When power fails, a pin rises beside a robot's motor shaft and must catch this part, which turns with the rotor at up to 6,060 rpm. It sits on a Ø19.96 mm barrel and is clamped between flat friction rings reaching from 10.3 to 14 mm radius, so that it can slip at 0.15 to 0.2 Nm. The pin's head is Ø7, centred 22 mm from the axis; lowered, its top is 0.8 mm below this part, and it rises 2.5 mm. A spring lifts it, with 0.68 N at first and 0.42 N at the top, and has 3.8 g to move, the solenoid's plunger included. Other fixed parts begin at 20.4 mm radius. The reducer behind the rotor is 101:1, and its output may turn no more than 1° before the catch. Make 9,000 a year for a closed housing, with paste on the friction faces.

One degree at the output is 101° at the rotor, so catches 90° apart are enough for a joint at rest: four arms, and 0.9° at worst. Three would allow 1.2°.

At full speed the spacing alone isn't enough. A spring with 0.68 N takes 3 ms to lift the pin to the arms, and the output turns 1.1° meanwhile. Between two arms the way is then free for 1.7 ms, in which a pin that starts from under an arm rises only 0.2 mm, so the next arm can knock it back. More arms would make that gap shorter still. So I ask the designer of the pin's spring for 2.5 N lowered, 2 N at the arms' height and 1 N at the top. Wire of 0.35 mm does it, 3.5 mm outside, with 8 working coils and 8.7 mm free length, and fits the pin's present hole. It lifts the pin to the arms in 1.6 ms, and by 0.7 mm in the gap.

Of the solenoid's designer I ask 2 N at the start of its stroke and 4 N to hold, in the same Ø12 x 14 mm, as nothing larger fits under the cap. Holding then takes about 2 W, twice as much as now, and that heat in the closed housing is still to be tried. Without both changes the star can't be relied on to catch at full speed.

Even with them the output can turn 0.6 + 0.9 = 1.5° at full speed, and the 1° holds only up to 60° a second at the output. To keep it at full speed, the pin would have to reach the arms in 0.3 ms, which takes over 60 N. The lead engineer has to choose: the joint is kept to 60° a second, or the buyer is asked to accept the 1.5°.

The arms are 4 mm wide and end at 20.1 mm radius. Their rounded corners reach 20.16 mm, and the bore has 0.12 mm of play to each side, so this clears the fixed parts by at least 0.1 mm. It overlaps the pin's head, which starts at 18.5 mm, by 1.6 mm.

Slipping at 0.2 Nm puts 0.2/0.0193 = 10 N on an arm. That is little, but it arrives as a blow, so I choose spring steel, 1.5 mm thick. It is flat, with all its shape in the outline, and can be stamped.

The Ø20.2 bore turns freely on its barrel. Between the arms the body still reaches 14.3 mm from the axis, so the friction rings bear on their full width. The arms widen toward their roots, and the corners there have 2 mm radii.

CAD program (FreeCAD, mm):

```python
"""Small brake star."""

import math
import FreeCAD as App
import Part
from FreeCAD import Vector

STAR_T = 1.5
STAR_ARMS = 4
STAR_ARM_W = 4

stator_r = 19
shaft_d = 15

shaft_r = shaft_d / 2
clutch_r = shaft_r + 2.5
star_bore_r = clutch_r + 0.1
shim_r = 1.4 * clutch_r
brake_r = stator_r + 3


def trace(corners):
    """An outline with its corners rounded, as (start, middle, end) of each arc."""
    arcs = []
    for k, (here, size) in enumerate(corners):
        back = (corners[k - 1][0] - here).normalize()
        on = (corners[(k + 1) % len(corners)][0] - here).normalize()
        half = back.getAngle(on) / 2
        leg = size / math.tan(half)
        middle = here + (back + on).normalize() * (size / math.sin(half) - size)
        arcs.append((here + back * leg, middle, here + on * leg))
    return arcs


def outline(corners):
    """The face inside an outline."""
    arcs, edges = trace(corners), []
    for (start, middle, end), following in zip(arcs, arcs[1:] + arcs[:1]):
        edges.append(Part.Arc(start, middle, end).toShape())
        edges.append(Part.LineSegment(end, following[0]).toShape())
    return Part.Face(Part.Wire(edges))


def spaced(count, first=0.5):
    return [(k + first) * 360 / count for k in range(count)]


def brake_star_outline():
    tip, root, half, corners = brake_r - 1.9, 1.2 * shim_r, STAR_ARM_W / 2, []
    for angle in spaced(STAR_ARMS, 0):
        turn = App.Rotation(Vector(0, 0, 1), angle)
        for x, y, r in ((root, -half - 1.5, 2), (tip, -half, 0.8), (tip, half, 0.8), (root, half + 1.5, 2)):
            corners.append((turn.multVec(Vector(x, y, 0)), r))
    return corners


star = outline(brake_star_outline()).extrude(Vector(0, 0, STAR_T))
bore = Part.makeCylinder(star_bore_r, STAR_T + 2, Vector(0, 0, -1))

result = star.cut(bore)
Part.show(result)
```
